The wrist of a palletising robot hangs on the upper arm's tip and carries the tool drive. Datum: pivot axis and middle plane. The tip is 168 mm wide. Two tapered bearings, 50 × 80 × 20 mm, begin 105 mm either side of the middle, with 72 mm seals inboard. The tool axis is vertical, 260 mm forward. The reducer (188 mm flange, 140 mm pilot, twelve M6 on 172 mm) meets the part 158 mm below the pivot. The motor (120 mm square, 95 mm pilot, four M8 on 130 mm) stands 53 mm higher. A levelling rod's pin sits on the right, 345 mm forward and 289 mm up. Its shoulder is 149 mm from the middle, with a 50 mm spigot, 16 mm long, and an M30×2 thread behind. The 250 kg load gives 2.1 kNm about the pivot and up to 14 kN in the rod. Hoses and a holding arm need M8 points on both flanks. The reducer takes its oil through an M20×1.5 plug at the front, 130 mm below the pivot. A 6 mm gauge pin zeroes the tool axis; its seat points at that axis, 124 mm below the pivot and 22° to the left of straight ahead. 600 a year.

Pivot, drive and rod pin must keep their places to each other under load, so one stiff piece joins them. At 600 a year a pattern pays, and I sand cast it in ductile iron round one core.

It is a fork. Its cheeks are 40 mm thick and 190 mm apart, which leaves 11 mm on each side of the arm's tip and 35 mm beside the motor. A floor, 53 mm thick at the drive, ties them together and carries reducer and motor on its two faces.

Only the right cheek rises to the levelling rod's pin. The left one stays low, since no rod pulls on it. A pocket 18 mm deep lightens the tall cheek, and the rim round it keeps the bending strength.

The bearing seats open outward, so the bearings go in after the fork is over the arm. They are roughed from each side and finished in line in one holding. Raised pads give the M8 threads on the right a milled face.

CAD program (FreeCAD, mm):

```python
"""Wrist housing."""

import FreeCAD as App
import Part
from FreeCAD import Vector
import math


def polar(radius, angle, about=(0, 0)):
    return (about[0] + radius * math.cos(math.radians(angle)), about[1] + radius * math.sin(math.radians(angle)))


def ring(pcd, count, start=0):
    return tuple(polar(pcd / 2, start + 360 * k / count) for k in range(count))


def grid(xs, ys):
    return tuple((x, y) for x in xs for y in ys)


def plane(origin, x_dir, z_dir):
    """The placement of a face from its origin, its x direction and its normal."""
    x, z = Vector(*x_dir), Vector(*z_dir)
    return App.Placement(Vector(*origin), App.Rotation(x, z.cross(x), z, "ZXY"))


def shifted(face, x, y, z):
    """A face moved along its own axes."""
    return face * App.Placement(Vector(x, y, z), App.Rotation())


def right(y, at=(0, 0)):
    """A face that looks to the right, y from the middle plane."""
    return plane((at[0], -y, at[1]), (1, 0, 0), (0, -1, 0))


def left(y, at=(0, 0)):
    return plane((at[0], y, at[1]), (-1, 0, 0), (0, 1, 0))


def top(z, at=(0, 0)):
    return plane((*at, z), (1, 0, 0), (0, 0, 1))


def under(z, at=(0, 0)):
    return plane((*at, z), (1, 0, 0), (0, 0, -1))


def front(x, at=(0, 0)):
    return plane((x, *at), (0, 1, 0), (1, 0, 0))


PITCH = {3: 0.5, 4: 0.7, 5: 0.8, 6: 1, 8: 1.25, 10: 1.5, 12: 1.75, 16: 2, 20: 1.5, 24: 3, 30: 2, 36: 2}
CENTRE = ((0, 0),)
CLAMP_HOLE = 7  # large castings are screwed to the machine table through these


class Holes:
    """Like holes in one face. kind: drill, tap, ream, bore (a fitted seat) or sink (a spot face or counterbore)."""

    def __init__(self, face, spots, d, depth, kind="drill", through=False):
        self.face = face
        self.spots = spots
        self.d = d
        self.depth = depth
        self.kind = kind
        self.through = through

    def places(self):
        return [shifted(self.face, x, y, 0) for x, y in self.spots]

    @property
    def pilot(self):
        """Diameter and depth of the drill that goes before a tap or reamer."""
        if self.kind == "tap":
            return round(self.d - PITCH[self.d] + 0.01, 1), self.depth + 3 * PITCH[self.d]
        return self.d - 0.3, self.depth + 0.5

    @property
    def lead_in(self):
        return {"bore": 1.0, "ream": 0.5}.get(self.kind, 0)


def crosswise(y, spots, d, depth, kind="drill"):
    """Through holes that stand in line in both sides."""
    return [Holes(right(y), spots, d, depth, kind, True), Holes(left(y), tuple((-x, z) for x, z in spots), d, depth, kind, True)]


FLANGE = (260, -247)
LINK_R = 450
FRONT_PIN = polar(LINK_R, 40)
DRAFT = 1.5
GRIP = 0.05
ZERO_6 = 22
TAPER_32010 = (50, 80, 20)
NEEDLE_6910 = (50, 72, 40)
WRIST_SEAL = (58, 72, 8)
WRIST_MOTOR = {"pilot": 95, "pcd": 130}
PIN_COLLAR = 3
PIN_WASHER_T = 10
PIN_SPIGOT = 16
PIN_MID = PIN_COLLAR + PIN_WASHER_T + NEEDLE_6910[2] / 2


def pin_holes(face, thickness=0):
    """The seat of a rod pin; with a thickness its thread runs through."""
    return [Holes(face, CENTRE, 50, PIN_SPIGOT, "bore"),
            Holes(shifted(face, 0, 0, -PIN_SPIGOT), CENTRE, 30, (thickness or 53) - PIN_SPIGOT, "tap", bool(thickness))]


LINK_Y = (215, 300)
WRIST_Y, WRIST_BOSS_Y, WRIST_CUP_Y, WRIST_PAD_Y = (95, 135), 143, 105, 140
POST_PIN = right(LINK_Y[0] - 2 * PIN_MID, FRONT_PIN)
WRIST_POST = ((0, 0, 64), (172, -129, 25), (297, -129, 25), (*FRONT_PIN, 52), (102, 32, -25))
WRIST_CHEEK = ((0, 0, 64), (172, -129, 25), (297, -129, 25), (300, -70, 25), (135, 45, -60))
POST_POCKET = ((185, -95, 20), (268, -95, 20), (312, 165, 22), (185, -10, 20))
WRIST_WEB = ((72, -92), (166, -151), (300, -151), (300, -112), (160, -112), (88, -68))
WRIST_FLOOR, WRIST_SEAT_R, AXIS_6 = (-158, -105), 94, (FLANGE[0], 0)
RING_6_SPOTS = ring(172, 12, 15)
WRIST_RING_TAPS = Holes(under(WRIST_FLOOR[0], AXIS_6), RING_6_SPOTS, 6, 14, "tap")
WRIST_MOTOR_TAPS = Holes(top(WRIST_FLOOR[1], AXIS_6), ring(WRIST_MOTOR["pcd"], 4, 45), 8, 15, "tap")
GUARD_SPOTS, BRACKET_SPOTS, COUPLING_SPOTS = ((205, 85), (268, 188)), ((338, 105), (346, 155)), ((268, -132), (300, -132))
WRIST_PAD_TAPS = Holes(right(WRIST_PAD_Y), GUARD_SPOTS + BRACKET_SPOTS + COUPLING_SPOTS, 8, 16, "tap")
TORQUE_ARM_TAPS = Holes(left(WRIST_Y[1], (AXIS_6[0], -128)), grid((-30, 30), (0,)), 8, 16, "tap")
WRIST_CLAMPS = crosswise(WRIST_Y[1], ((195, -60), (110, -30)), CLAMP_HOLE, 40) + [Holes(right(WRIST_Y[1]), ((285, 110),), CLAMP_HOLE, 40, through=True)]
WRIST_FLOOR_CLAMPS = [Holes(under(WRIST_WEB[1][1]), grid((186,), (-82, 82)) + grid((172,), (-60, 60)), CLAMP_HOLE, 40, through=True)]
WRIST_PLUG = Holes(front(368, (0, -130)), CENTRE, 20, 16, "tap")
WRIST_ZERO = Holes(App.Placement(Vector(*AXIS_6, 0), App.Rotation(Vector(0, 0, 1), ZERO_6)) * front(WRIST_SEAT_R, (0, -124)), CENTRE, 6, 9, "ream")
WRIST_HOLES = [*(Holes(side(WRIST_BOSS_Y), CENTRE, TAPER_32010[1] - GRIP, WRIST_BOSS_Y - WRIST_CUP_Y, "bore") for side in (right, left)),
               *(Holes(side(WRIST_CUP_Y), CENTRE, WRIST_SEAL[1], WRIST_CUP_Y - WRIST_Y[0], "bore", True) for side in (right, left)),
               *pin_holes(POST_PIN, LINK_Y[0] - 2 * PIN_MID - WRIST_Y[0]), Holes(under(WRIST_FLOOR[0], AXIS_6), CENTRE, 140, 26, "bore"), WRIST_RING_TAPS,
               Holes(top(WRIST_FLOOR[1], AXIS_6), CENTRE, WRIST_MOTOR["pilot"], 28, "bore", True), WRIST_MOTOR_TAPS, WRIST_PAD_TAPS, TORQUE_ARM_TAPS,
               WRIST_ZERO, WRIST_PLUG, Holes(shifted(WRIST_PLUG.face, 0, 0, -20), CENTRE, 10, 42, through=True)]


def belt(circles, z=0):
    """The outline that runs anticlockwise round circles (x, y, radius); a negative radius is a hollow."""
    headings = []
    for a, b in zip(circles, (*circles[1:], circles[0])):
        heading = math.atan2(b[1] - a[1], b[0] - a[0]) + math.asin((a[2] - b[2]) / math.dist(a[:2], b[:2]))
        headings.append(math.degrees(heading))
    edges = []
    for k, a in enumerate(circles):
        b = circles[(k + 1) % len(circles)]
        heading, following = headings[k], headings[(k + 1) % len(circles)]
        turn = (following - heading) % 360 if b[2] > 0 else -((heading - following) % 360)
        start = Vector(*polar(a[2], heading - 90, a), z)
        end = Vector(*polar(b[2], heading - 90, b), z)
        middle = Vector(*polar(b[2], heading + turn / 2 - 90, b), z)
        arc_end = Vector(*polar(b[2], following - 90, b), z)
        edges.append(Part.LineSegment(start, end).toShape())
        edges.append(Part.Arc(end, middle, arc_end).toShape())
    return Part.Wire(edges)


def drafted(circles, face, height, edge, draft=DRAFT):
    """An outline drawn up from a face with draft (down, if the height is negative), its far edges rounded."""
    inset = abs(height) * math.tan(math.radians(draft))
    far = [(x, y, r - inset) for x, y, r in circles]
    pad = Part.makeLoft([belt(circles), belt(far, height)], True, True)
    pad = pad.makeFillet(edge, [e for e in pad.Edges if abs(e.CenterOfMass.z - height) < 1e-4])
    return pad.transformed(face.toMatrix())


def spun(points, face=App.Placement()):
    """A body of revolution about the face's normal from points (radius, height)."""
    half = Part.makePolygon([Vector(r, 0, z) for r, z in (*points, points[0])])
    body = Part.Face(half).revolve(Vector(0, 0, 0), Vector(0, 0, 1), 360)
    return body.transformed(face.toMatrix())


def boss(face, radius, height, stock=0, flare=0.5):
    """A cast boss that ends in a machined face, with the stock that is left on it."""
    return spun(((0, -height), (radius + flare * height, -height), (radius - flare * stock, stock), (0, stock)), face)


def pin_core(face, depth=52):
    """The cored hole for a rod pin's seat and thread."""
    return spun(((0, -depth), (10.5, -depth), (11.8, 3 - PIN_SPIGOT), (21.8, 4 - PIN_SPIGOT), (22.5, 10), (0, 10)), face)


def cylinder(d, z0, z1, face):
    return Part.makeCylinder(d / 2, z1 - z0, Vector(0, 0, z0)).transformed(face.toMatrix())


def drill_point(d):
    """The height of a twist drill's 118 degree point."""
    return d / 2 / math.tan(math.radians(59))


def machine(part, *patterns):
    """Cuts holes in a part."""
    cutters = []
    for holes in patterns:
        r, c, deep = holes.d / 2, holes.lead_in, holes.depth + holes.through
        wall = [(0, 1), (r + c + 1, 1), (r, -c), (r, -deep)] if c else [(0, 2), (r, 2), (r, -deep)]
        if holes.through or holes.kind in ("bore", "sink"):
            floor = [(0, -deep)]
        elif holes.kind == "drill":
            floor = [(0, -deep - drill_point(holes.d))]
        else:
            d, drilled = holes.pilot
            floor = [(d / 2, -deep), (d / 2, -drilled), (0, -drilled - drill_point(d))]
        cutter = spun(wall + floor)
        cutters += [cutter.transformed(place.toMatrix()) for place in holes.places()]
    return part.cut(cutters)


def wrist_skin(stock=0):
    y0, y1 = WRIST_Y
    z0, z1 = WRIST_FLOOR
    post = drafted(WRIST_POST, right(y0), y1 - y0, 9)
    cheek = drafted(WRIST_CHEEK, right(-y0), y0 - y1, 9)
    post = post.cut(drafted(POST_POCKET, right(y1 + 1), -19, 8, draft=10))

    outline = Part.makePolygon([Vector(x, -y0 - 5, z) for x, z in (*WRIST_WEB, WRIST_WEB[0])])
    web = Part.Face(outline).extrude(Vector(0, 2 * (y0 + 5), 0))
    web = web.makeFillet(8, [e for e in web.Edges if e.BoundBox.YLength > y0])

    parts = [cheek, web, cylinder(2 * WRIST_SEAT_R, z0 - stock, z1 - 3, top(0, AXIS_6))]
    parts.append(boss(WRIST_MOTOR_TAPS.face, 77, 4, stock))
    parts.append(boss(WRIST_PLUG.face, 18, 25, stock, 0.1))
    for side in (right, left):
        parts.append(boss(side(WRIST_BOSS_Y), 51, 10, stock, 0.2))
    parts.append(boss(POST_PIN, 36, 25, stock, 0.2))
    for spot in WRIST_PAD_TAPS.spots:
        parts.append(boss(right(WRIST_PAD_Y, spot), 10, 26, stock, 0.1))
    return post.multiFuse(parts).removeSplitter()


def wrist_cores():
    z0, z1 = WRIST_FLOOR
    seats = spun(((0, z0 - 10), (66, z0 - 10), (66, z0 + 23), (44, z0 + 23), (44, z1 + 10), (0, z1 + 10)), top(0, AXIS_6))
    return [cylinder(64, -WRIST_BOSS_Y - 10, WRIST_BOSS_Y + 10, right(0)), seats, pin_core(POST_PIN, 70)]


housing = wrist_skin().cut(wrist_cores())
housing = machine(housing, *WRIST_HOLES, *WRIST_CLAMPS, *WRIST_FLOOR_CLAMPS)

result = housing.removeSplitter()
Part.show(result)
```
